Design the fork that carries a robot's tilting tool head, with the tilt axis as datum. The head turns 130 degrees either way in two bearings, 140 mm across, that lie from 106 to 126 mm either side of the middle. Its disc is 200 mm wide and sweeps a radius of 224 mm. The forearm ends 552.5 mm behind, with a 160 mm spigot and sixteen M12 screws of class 12.9 on a 206 mm circle. In one cheek, gear shafts run in oil 130 and 249 mm behind the axis, on bearings of 52 x 15 mm, and their motor stands 338 mm behind with a 95 mm pilot. On that side the head carries two dampers, 66 to 106 mm ahead of the axis, with their faces 78 mm above and below it. The other cheek takes a cable. Both cheeks are covered 158 mm from the middle. The tool weighs 2,011 N, 500 mm ahead, and the drive peaks at 2,700 N m. 1,500 a year.

Gear centres, tilt bearings and the forearm joint must hold their places under load, so they all belong in one stiff piece. Ductile iron is sand-cast round a core package that forms the oil room, cable room and motor space.

The fork is 204 mm wide and open 230 mm back from the axis, just enough for the disc's 200 mm width and 224 mm sweep. Side walls are about 12 mm and widen to 24 mm at the rims for the cover screws. The gear shafts' seats and the cover's dowel holes are machined from one side, so no gear centre needs setting at assembly. Eight M8 holes go through the cheeks' floors into the fork; set screws with sealant must shut them, as four of them open from the oil room.

At the forearm the tool's weight bends the joint with 2,011 x 1.053 m = 2,120 N m. At its peak the drive can push the tool with 2,700 / 0.5 = 5,400 N, which bends the joint with 5,400 x 1.053 = 5,690 N m. That adds 4 x 5,690 / (16 x 0.206) = 6.9 kN to the worst screw, still small against its 64 kN of preload. A wedge cast inside the fork stops the head 2 degrees past either end of its travel.

CAD program (build123d, mm):

```python
"""Wrist housing."""

import math
from collections import namedtuple
from functools import cache
from build123d import *

Holes = namedtuple("Holes", "out spots level d depth thread sink_d sink reamed", defaults=(0, 0, 0, False))
Seat = namedtuple("Seat", "out at floor d depth")
Facing = namedtuple("Facing", "out level box")
LeadIn = namedtuple("LeadIn", "out at level d")
Slot = namedtuple("Slot", "out ends level width depth")
Rim = namedtuple("Rim", "out level circles grow", defaults=(0,))  # a face's outer edge, broken for the hand and the paint
Bolts = namedtuple("Bolts", "out spots seat face size length")
Dowels = namedtuple("Dowels", "out spots face d length seat")
ShaftEnd = namedtuple("ShaftEnd", "out at level")
Slanted = namedtuple("Slanted", "place holes")
Gear = namedtuple("Gear", "module teeth shift start end backlash")
Bearing = namedtuple("Bearing", "bore d width")
Motor = namedtuple("Motor", "square corner flange pilot circle screw length shank socket kg")


def polar(r, angle, about=(0, 0)):
    return about[0] + r * math.cos(math.radians(angle)), about[1] + r * math.sin(math.radians(angle))


def ring(d, count, first=0, about=(0, 0), skip=()):
    return [polar(d / 2, first + k * 360 / count, about) for k in range(count) if k not in skip]


def rectangle(u0, v0, u1, v1, r=0):
    return [(u0, v0, r), (u1, v0, r), (u1, v1, r), (u0, v1, r)]


def there_and_back(*circles):
    return [*circles, *circles[-2:0:-1]]


FOREARM_LENGTH = 1182.5
RANGE = {1: (-170, 170), 2: (-65, 85), 3: (-180, 70), 4: (-300, 300), 5: (-130, 130), 6: (-360, 360)}
STOCK = 3
DRAFT = math.tan(math.radians(1.3))
LIGHT_PRESS = 0.02
EDGE_BREAK = 0.5
REAMER_STOP = 0.5
BACKLASH, MOTOR_BACKLASH = 0.015, 0.05  # off each tooth of the slow stages, and of the stage at a motor
PLUG_THREAD = 13.16  # G 1/4
PITCH = {3: 0.5, 4: 0.7, 5: 0.8, 6: 1, 8: 1.25, 10: 1.5, 12: 1.75, PLUG_THREAD: 1.337, 14: 1.5, 16: 2, 24: 3, 30: 2, 85: 2}
TAP_DRILL = {3: 2.5, 4: 3.3, 5: 4.2, 6: 5, 8: 6.8, 10: 8.5, 12: 10.2, PLUG_THREAD: 11.8, 14: 12.5, 16: 14, 30: 28}
ZERO_SEAT = 6, 8  # each axis has a pair, one on either link: it stands at zero when a gauge's two pins enter both
MOTOR_5 = Motor(120, 156, 10, 95, 135, 8, 205, 18, 148, 10)
TILT_BEARING = Bearing(100, 140, 20)
SHAFT_BEARING = Bearing(25, 52, 15)
TILT_SEAL = Bearing(100, 120, 8)
SHAFT_BOSS_R, SHAFT_RELIEF, END_FLOAT = 37, (44, 2), 0.3


def seat_for(bearing):
    return bearing.d - LIGHT_PRESS


OVERRUN = 2


def centres(a, b):
    return a.module * (a.teeth + b.teeth) / 2


WRIST_JOINT = 630
WRIST_REAR = WRIST_JOINT - FOREARM_LENGTH
FORK_HALF, FORK_ROOT, WRIST_HALF, GEAR_FLOOR, GEARS_5_ZERO, MOTOR_5_FACE = 102, 230, 158, -113, -124, -97
WHEEL_5, PINION_5B = Gear(4, 49, -0.2, 4, 44, BACKLASH), Gear(4, 16, 0.2, 2, 46, BACKLASH)
WHEEL_5B, PINION_5A = Gear(2.5, 80, -0.2, 46, 70, BACKLASH), Gear(2.5, 15, 0.2, 44, 71, BACKLASH)
WHEEL_5A, MOTOR_PINION_5 = Gear(1.5, 102, 0, 3, 19, MOTOR_BACKLASH), Gear(1.5, 17, 0, 2, 21, MOTOR_BACKLASH)
SHAFT_5B_AT = (-centres(WHEEL_5, PINION_5B), 0)
SHAFT_5A_AT = (SHAFT_5B_AT[0] - centres(WHEEL_5B, PINION_5A), 0)
MOTOR_5_AT = (SHAFT_5A_AT[0] - centres(WHEEL_5A, MOTOR_PINION_5), 0)
SHAFT_5_SPAN = 73
WRIST_ENDS, COVER_5_ENDS = ([ShaftEnd(out, at, level) for at in (SHAFT_5A_AT, SHAFT_5B_AT)] for out, level in (("-Y", GEARS_5_ZERO), ("+Y", GEARS_5_ZERO - SHAFT_5_SPAN - END_FLOAT)))
TIP_ROOM = 3  # milled round the wheels that come near a cast wall
WRIST = there_and_back((-6, 0, 133), (-110, 0, 138), (-380, 0, 88))
WRIST_RIM = 24
WRIST_NECK = [(0, WRIST_REAR - STOCK, 0), (116, WRIST_REAR - STOCK, 0), (115, -430, 100), (112, -200, 0), (0, -200, 0)]
WRIST_ROOM = [(0, -610, 0), (77, -610, 0), (77, -520, 10), (105, -490, 20), (103, -244, 8), (0, -244, 0)]
TILT_BEARING_AT = 106
SEAL_BOSS = 96
TILT_EAR_R = 64
WRIST_DAMPER = (40, 25, 16)
WEDGE_ANGLE, WEDGE_FLANK, WEDGE_LENGTH, WEDGE_TOP = RANGE[5][1] + OVERRUN, 48, 52, -68
WEDGE_TIP = (-(TILT_EAR_R - DRAFT * FORK_HALF + WRIST_DAMPER[2]) / math.sin(math.radians(WEDGE_ANGLE)), 0)
WEDGE = [(*WEDGE_TIP, 5), (*polar(WEDGE_FLANK, WEDGE_ANGLE, WEDGE_TIP), 8), (WEDGE_TIP[0] - WEDGE_LENGTH, 0, 25), (*polar(WEDGE_FLANK, -WEDGE_ANGLE, WEDGE_TIP), 8)]
SHIM_AT = TILT_BEARING_AT + TILT_BEARING.width  # the shims are picked to preload both bearings


def motor_bolts(motor, out, at, face, length, turn=0):
    return Bolts(out, ring(motor.circle, 4, 45 + turn, at), face + int(out[0] + "1") * motor.flange, face, motor.screw, length)


def mirrored(spots):
    return [*spots, *((u, -v) for u, v in spots if v)]


WRIST_BOLTS = Bolts("-X", ring(206, 20, 0, skip=(0, 5, 10, 15)), WRIST_REAR - 18, WRIST_REAR, 12, 35)
COVER_5_SPOTS = mirrored([(114, 0), (102, 52), (66, 96), (42, 110), (18, 118), (-34, 121), (-86, 124), (-140, 121), (-230, 104), (-296, 92), (-360, 80), (-406, 70), (-439, 46), (-451, 23), (-455, 0)])
COVER_5_BOLTS = Bolts("-Y", COVER_5_SPOTS, -WRIST_HALF - 32, -WRIST_HALF, 8, 45)
COVER_5_DOWELS = Dowels("-Y", [(86, 76), (-328, -87)], -WRIST_HALF, 8, 30, 12)
CABLE_COVER_BOLTS = Bolts("+Y", mirrored([(102, 52), (-34, 121), (-230, 104), (-439, 46)]), WRIST_HALF + 7, WRIST_HALF, 6, 16)
MOTOR_5_BOLTS = motor_bolts(MOTOR_5, "+Y", MOTOR_5_AT, MOTOR_5_FACE, 20)


def sign(out):
    return int(out[0] + "1")


def point(axis, at, level):
    u, v = at
    return Vector({"X": (level, u, v), "Y": (u, level, v), "Z": (u, v, level)}[axis[-1]])


def way(out):
    return point(out, (0, 0), sign(out))


def on(out, at=(0, 0), level=0):
    """The place on a face, with z along its outward normal and x along u."""
    return Plane(point(out, at, level), point(out, (1, 0), 0), way(out)).location


def rounded(corners):
    """The circles (u, v, r) that round a counter-clockwise polygon's corners; hollow ones have r below zero."""
    circles = []
    for before, (u, v, r), after in zip(corners[-1:] + corners, corners, corners[1:] + corners):
        a, b = Vector(before[0] - u, before[1] - v).normalized(), Vector(after[0] - u, after[1] - v).normalized()
        centre = Vector(u, v) + ((a + b) * (r / abs(a.cross(b).Z)) if r else Vector())
        circles.append((centre.X, centre.Y, math.copysign(r, b.cross(a).Z)))
    return circles


def belt(circles, axis="Z", level=0, grow=0):
    """Lines and arcs laid like a belt, counter-clockwise, round the circles."""
    circles = [(u, v, r + grow) for u, v, r in circles]
    if len(circles) == 1:
        return [Edge.make_circle(circles[0][2], Plane(on("+" + axis, circles[0][:2], level)))]
    pairs = list(zip(circles, circles[1:] + circles))
    normals = [math.degrees(math.atan2(b[1] - a[1], b[0] - a[0]) - math.acos((a[2] - b[2]) / math.dist(a[:2], b[:2]))) for a, b in pairs]
    rim = lambda circle, angle: point(axis, polar(circle[2], angle, circle), level)
    edges = []
    for (a, b), arrives, leaves in zip(pairs, normals[-1:] + normals, normals):
        if a[2]:
            sweep = (leaves - arrives) % math.copysign(360, a[2])
            edges.append(Edge.make_three_point_arc(rim(a, arrives), rim(a, arrives + sweep / 2), rim(a, leaves)))
        edges.append(Edge.make_line(rim(a, leaves), rim(b, leaves)))
    return edges


def outline(circles, axis="Z", level=0, grow=0):
    return Wire(belt(circles, axis, level, grow))


def wall_between(low, high):
    """A plane between parallel lines, a cone between like arcs on one axis, else a ruled face."""
    parallel = all((low % t - high % t).length < 1e-7 for t in (0, 1))
    if parallel and low.geom_type == GeomType.LINE:
        return Face(Wire.make_polygon([low @ 0, low @ 1, high @ 1, high @ 0]))
    if parallel and (high.arc_center - low.arc_center).cross(low.normal()).length < 1e-6:
        about = Axis(low.arc_center, (low @ 0 - low.arc_center).cross(low % 0))
        return Face.revolve(Edge.make_line(low @ 0, high @ 0), min(math.degrees(low.length / low.radius), 360), about)
    return Face.make_surface_from_curves(low, high)


def edges_at(shape, axis, level):
    return [e for e in shape.edges() if all(abs((e @ t).dot(way("+" + axis)) - level) < 1e-3 for t in (0, 0.4, 1))]


def lofted(axis, rows):
    """A ruled body through rows (level, circles, grow, radius of the edge there)."""
    belts = [belt(circles, axis, level, grow) for level, circles, grow, _ in rows]
    walls = [wall_between(*pair) for low, high in zip(belts, belts[1:]) for pair in zip(low, high)]
    body = Solid(Shell([Face(Wire(belts[0])), *walls, Face(Wire(belts[-1]))]))
    for level, _, _, radius in rows:
        if radius:
            body = body.fillet(radius, edges_at(body, axis, level))
    return body


def drafted(circles, axis, start, end, parting=None, edge=(0, 0)):
    """A pad that is widest at the parting, or else at its start."""
    parting = start if parting is None else parting
    levels = [(start, edge[0]), *([(parting, 0)] if min(start, end) < parting < max(start, end) else []), (end, edge[1])]
    return lofted(axis, [(level, circles, -DRAFT * abs(level - parting), radius) for level, radius in levels])


def prism(circles, axis, start, end, grow=0):
    return Solid.extrude(Face(outline(circles, axis, start, grow)), point(axis, (0, 0), end - start))


def rod(d, start, end, axis="Z", at=(0, 0)):
    return Solid.make_cylinder(d / 2, abs(end - start), Plane(on("+" + axis[-1], at, min(start, end))))


def revolved(corners, axis="Z", at=(0, 0)):
    """A body of revolution from its half section (r, level, corner radius)."""
    section = Face(outline(rounded([(*c, 0)[:3] for c in corners]), "Y"))
    return Solid.revolve(section, 360, Axis.Z).transform_shape(Plane(on("+" + axis, at)).reverse_transform)


def cut(*bodies):
    add(list(bodies), mode=Mode.SUBTRACT)


def blend(builder, body, radius):
    """Adds a body, and fillets the edges where it meets what is there."""
    add(body)
    fillet(builder.edges(Select.NEW), radius)


def blind_bosses(bolts, start, end):
    """The bosses in an oil room that keep a ring of tapped holes blind."""
    return [drafted([(*at, bolts.size + 1)], bolts.out[1], start, end) for at in bolts.spots]


def tapped(bolts, through=0):
    pitch = PITCH[bolts.size]
    thread = math.ceil((through or bolts.length - abs(bolts.seat - bolts.face)) + 2 * pitch)
    return Holes(bolts.out, bolts.spots, bolts.face, bolts.size, math.ceil(thread + (0 if through else 2 * pitch)), thread)


def dowel_seats(dowels):
    """The blind holes into which the dowels are pressed."""
    return Holes(dowels.out, dowels.spots, dowels.face, dowels.d - LIGHT_PRESS, dowels.seat + 1, reamed=True)


def zero_seat(out, at, level):
    return Holes(out, [at], level, *ZERO_SEAT, reamed=True)


def shaft_boss(end, floor):
    return lofted(end.out[1], [(floor, [(*end.at, SHAFT_BOSS_R)], 3, 0), (end.level + sign(end.out) * STOCK, [(*end.at, SHAFT_BOSS_R)], 0, 0)])


def shaft_seats(*ends):
    """A boss's face, the seat of its bearing, and the relief that leaves a shoulder for the outer ring alone."""
    for out, at, level in ends:
        d, depth = SHAFT_RELIEF
        yield Seat(out, at, level, 2 * SHAFT_BOSS_R + 8, 2 * STOCK)
        yield from bore(out, at, level, SHAFT_BEARING.d, SHAFT_BEARING.width)
        yield Seat(out, at, level - sign(out) * (SHAFT_BEARING.width + depth), d, depth)


def tip_room(out, at, gear, floor):
    """The clearance cut round a wheel of axis 5, from the joint of its cover down."""
    return Seat(out, at, floor, round(tip_d(gear) + 2 * TIP_ROOM), abs(floor + WRIST_HALF) + STOCK)


def turned_round(holes, level):
    """The same through holes, drilled from the other side."""
    return holes._replace(out="+-"[sign(holes.out) > 0] + holes.out[1], level=level)


def drill_d(holes):
    return TAP_DRILL[holes.d] if holes.thread else round(holes.d) - (0.5 if holes.d > 13 else 0.2) if holes.reamed else holes.d


def hole_section(holes):
    r, sized = drill_d(holes) / 2, holes.depth - REAMER_STOP if holes.reamed else holes.thread
    line = [(0, -holes.depth - (0.6 * r if r <= 12.5 else 0)), (r, -holes.depth)]
    if sized:
        line += [(r, -sized), (holes.d / 2, -sized)][sized == holes.depth:]
    if holes.sink:
        return [*line, (holes.d / 2, 0), (holes.sink_d / 2, 0), (holes.sink_d / 2, holes.sink), (0, holes.sink)]
    return [*line, (holes.d / 2, 1), (0, 1)]


def cutters(feature):
    """What a machined feature takes away."""
    if isinstance(feature, Holes):
        hole = revolved(hole_section(feature))
        return [on(feature.out, at, feature.level) * hole for at in feature.spots]
    if isinstance(feature, Slanted):
        return [feature.place * hole for hole in cutters(feature.holes)]
    if isinstance(feature, Seat):
        return [rod(feature.d, feature.floor, feature.floor + sign(feature.out) * feature.depth, feature.out, feature.at)]
    if isinstance(feature, LeadIn):
        return [on(feature.out, feature.at, feature.level) * revolved([(0, -2), (feature.d / 2 - 1, -2), (feature.d / 2 + 1.5, 0.5), (0, 0.5)])]
    if isinstance(feature, Facing):
        return [prism(rectangle(*feature.box), feature.out[1], feature.level, feature.level + sign(feature.out) * 2 * STOCK)]
    if isinstance(feature, Rim):
        rows = [(feature.level + sign(feature.out) * up, feature.circles, feature.grow - EDGE_BREAK - up, 0) for up in (-2, 1)]
        return [prism(feature.circles, feature.out[1], rows[0][0], rows[1][0], feature.grow + 2) - lofted(feature.out[1], rows)]
    if isinstance(feature, Slot):
        return [prism([(*at, feature.width / 2) for at in feature.ends], feature.out[1], feature.level - sign(feature.out) * feature.depth, feature.level + sign(feature.out))]
    ends = [(0, feature.middle + side * (feature.length - feature.width) / 2, feature.width / 2) for side in (-1, 1)]
    return [prism(ends, "X", key_floor(feature), key_floor(feature) + feature.height)]


def machine(*features):
    cut(*(cutter for feature in features for cutter in cutters(feature)))


def bore(out, at, mouth, d, depth):
    """A seat sunk into a face, with its lead-in."""
    return Seat(out, at, mouth - sign(out) * depth, d, depth + 0.5), LeadIn(out, at, mouth, d)


def key_floor(key):
    return key.shaft_d / 2 - {5: 3, 6: 3.5, 7: 4, 8: 5, 14: 9}[key.height]


def tip_d(gear):
    return gear.module * (gear.teeth + 2 + 2 * gear.shift)


def tilt_bearing_seat(out):
    return [*bore(out, (0, 0), sign(out) * SHIM_AT, seat_for(TILT_BEARING), TILT_BEARING.width), *bore(out, (0, 0), sign(out) * TILT_BEARING_AT, TILT_SEAL.d, TILT_BEARING_AT - SEAL_BOSS + 1)]


WRIST_DRAINS = Holes("-Y", mirrored([(-172, 84), (-62, 96)]), GEAR_FLOOR, 8, 14, 14)
WRIST_TIES = turned_round(WRIST_DRAINS, -GEAR_FLOOR)
WRIST_NEAR = [Facing("-Y", -WRIST_HALF, (-480, -145, 135, 145)), tip_room("-Y", (0, 0), WHEEL_5, -SHIM_AT), *tilt_bearing_seat("-Y"), *shaft_seats(*WRIST_ENDS),
              Seat("-Y", MOTOR_5_AT, MOTOR_5_FACE + 4, MOTOR_5.pilot, 30), tapped(COVER_5_BOLTS), dowel_seats(COVER_5_DOWELS)]
MOTOR_5_SEAT = [Seat("+Y", MOTOR_5_AT, MOTOR_5_FACE, MOTOR_5.corner + 2, 6), LeadIn("+Y", MOTOR_5_AT, MOTOR_5_FACE, MOTOR_5.pilot)]
WRIST_JIG = [tapped(MOTOR_5_BOLTS), zero_seat("+Z", (0, 145), WRIST[0][2])]
WRIST_FAR = [Facing("+Y", WRIST_HALF, (-480, -145, 135, 145)), *tilt_bearing_seat("+Y"), tapped(CABLE_COVER_BOLTS)]
WRIST_FLANGE = [Facing("-X", WRIST_REAR, (-120, -120, 120, 120)), *bore("-X", (0, 0), WRIST_REAR, 160, 7), tapped(WRIST_BOLTS)]


@cache
def wrist_body():
    with BuildPart() as body:
        add(lofted("Y", [(-WRIST_HALF - STOCK, WRIST, 0, 0), (0, WRIST, 3.5, 0), (WRIST_HALF + STOCK, WRIST, 0, 0)]))
        blend(body, revolved(WRIST_NECK, "X"), 30)
    return body.part


@cache
def wrist_cores():
    with BuildPart() as room:
        for side in (-1, 1):
            add(lofted("Y", [(side * 200, WRIST, -WRIST_RIM, 0), (side * 134, WRIST, -WRIST_RIM, 0), (side * 126, WRIST, -12, 0), (-side * GEAR_FLOOR, WRIST, -12, 4)]))
            cut(lofted("Y", [(side * FORK_HALF, [(0, 0, 82)], 0, 0), (side * SHIM_AT - STOCK * (side < 0), [(0, 0, 79)], 0, 0)]))
        cut(*(shaft_boss(end, GEAR_FLOOR + 1) for end in WRIST_ENDS))
        add(revolved(WRIST_ROOM, "X") - prism(rectangle(-430, -120, -200, 120), "Y", -120, MOTOR_5_FACE + STOCK))
        add(prism(rounded(rectangle(MOTOR_5_AT[0] - 100, -65, MOTOR_5_AT[0] + 80, 65, 20)), "Y", MOTOR_5_FACE + STOCK, 120))
        add(prism(rounded(rectangle(-FORK_ROOT, -FORK_HALF, 180, FORK_HALF, 12)), "Z", -170, 170))
        cut(drafted(rounded(WEDGE), "Y", -FORK_HALF - 1, WEDGE_TOP, edge=(0, 2)))
        fillet(room.edges(Select.NEW), 5)
        cut(*(lofted("Y", [(side * (FORK_HALF + 1), [(0, 0, 78)], 0, 0), (side * SEAL_BOSS, [(0, 0, 70)], 0, 0)]) for side in (-1, 1)), *blind_bosses(MOTOR_5_BOLTS, GEAR_FLOOR + 1, -119))
        add([rod(MOTOR_5.pilot - 2 * STOCK, -130, -80, "Y", MOTOR_5_AT), rod(TILT_SEAL.d - 2 * STOCK, -140, 140, "Y")])
    return [room.part]


with BuildPart() as wrist:
    add(wrist_body())
    cut(*wrist_cores())
    machine(WRIST_DRAINS, WRIST_TIES, *WRIST_NEAR, *MOTOR_5_SEAT, *WRIST_JIG, *WRIST_FAR, *WRIST_FLANGE)

result = wrist.part
```
